An upright shaft turns one upper door leaf of a delivery robot. A lever at its foot drives it, and two arms on it carry the leaf.

Heights from the lever's underside:
- Lever: 0 to 4 mm. Arms: 11.5 to 17.5 and 153.5 to 159.5. All three have 8.1 mm bores with one flat, 7.1 across, facing the same way.
- A loose sleeve fills the space between the lever and the first arm.
- Two 8 mm polymer bushes: 17.6 to 27.6 and 143.4 to 153.4.
- The stack must be held at both ends and come apart for service.
- Another shaft's space begins 6.5 mm below the lever.
- Drive torque: 2 N m at most.
- Forcing the open leaf against its stop puts about 1,000 N sideways on each arm.
- Swing 90°, indoors, no lubrication.
- 6,000 a year.

The stop load decides the steel. Each arm sits about 8 mm from the middle of its bush, so 1,000 N bends the shaft with 8 N m. On an 8 mm shaft that is about 165 MPa, and double if one arm takes everything. I use 42CrMo4, bought quenched and tempered, which has ample margin and needs no hardening afterwards.

The shaft is ground to 7.96 mm to run in the polymer bushes. A flat at each end, 7 mm across, carries the torque: 21.5 mm long below for lever and arm, 10 mm above. Both face the same way, so lever and arms line up by themselves.

A groove near each end takes a 5 mm retaining clip. The clips' seats are 159.5 mm apart and hold the whole stack. Each end runs 3.5 mm past its clip's seat, which keeps the foot clear of the neighbouring shaft. The end chamfers are 1.3 mm, deeper than the flats, so the parts slide on without catching. Phosphate protects the surface.

The part in build123d (millimetres):

```python
"""Upper door shaft. Its foot stands on z = 0, so the lever's underside lies at z = 3.5."""

import math
from build123d import *

UP = (0, 0, 1)
ON_BASE = (Align.CENTER, Align.CENTER, Align.MIN)
SHAFT_CLIP = (5, 11, 0.7)
SHAFT_END = 3.5
SHAFT_LEAD_IN = 1.3
SHAFT_D = 8
SHAFT_PLAY = 0.04
SHAFT_FLAT = 7
LEVER_AT, NEAR_ARM_AT, FAR_ARM_AT = 6.5, 18, (284, 160)  # from where the other shaft's space begins; the far arm's two values are for a lower and an upper leaf
ARM_PLATE = 6


def tan(degrees):
    return math.tan(math.radians(degrees))


def peg(at, along, d, length, draft=0):
    """A pin, boss or hole of diameter d at its start, which narrows by its draft."""
    plane = Plane(at, z_dir=along)
    return Solid.make_cone(d / 2, d / 2 - length * tan(draft), length, plane) if draft else Solid.make_cylinder(d / 2, length, plane)


def grooved_shaft(d, length, clip, end, lead_in):
    """A chamfered shaft with a DIN 6799 groove near each end."""
    groove, _, thick = clip
    with BuildPart() as part:
        Cylinder(d / 2, length, align=ON_BASE)
        chamfer(part.edges().filter_by(GeomType.CIRCLE), lead_in)
        for z in (end - thick - 0.05, length - end):
            add(peg((0, 0, z), UP, d + 1, thick + 0.05).cut(peg((0, 0, z), UP, groove, 2)), mode=Mode.SUBTRACT)
    return part.part


SHAFT_START = LEVER_AT - SHAFT_END


def shaft_sizes(tier):
    """A door shaft's length, and the lengths of its near and far flat."""
    return FAR_ARM_AT[tier] + ARM_PLATE + SHAFT_END - SHAFT_START, NEAR_ARM_AT + ARM_PLATE + 0.5 - SHAFT_START, ARM_PLATE + SHAFT_END + 0.5


tier = 1

length, near, far = shaft_sizes(tier)
with BuildPart() as part:
    add(grooved_shaft(SHAFT_D - SHAFT_PLAY, length, SHAFT_CLIP, SHAFT_END, SHAFT_LEAD_IN))
    for z, flat in ((0, near), (length - far, far)):
        with Locations((SHAFT_FLAT, 0, z)):
            Box(SHAFT_D, SHAFT_D, flat, align=ON_BASE, mode=Mode.SUBTRACT)

result = part.part
```
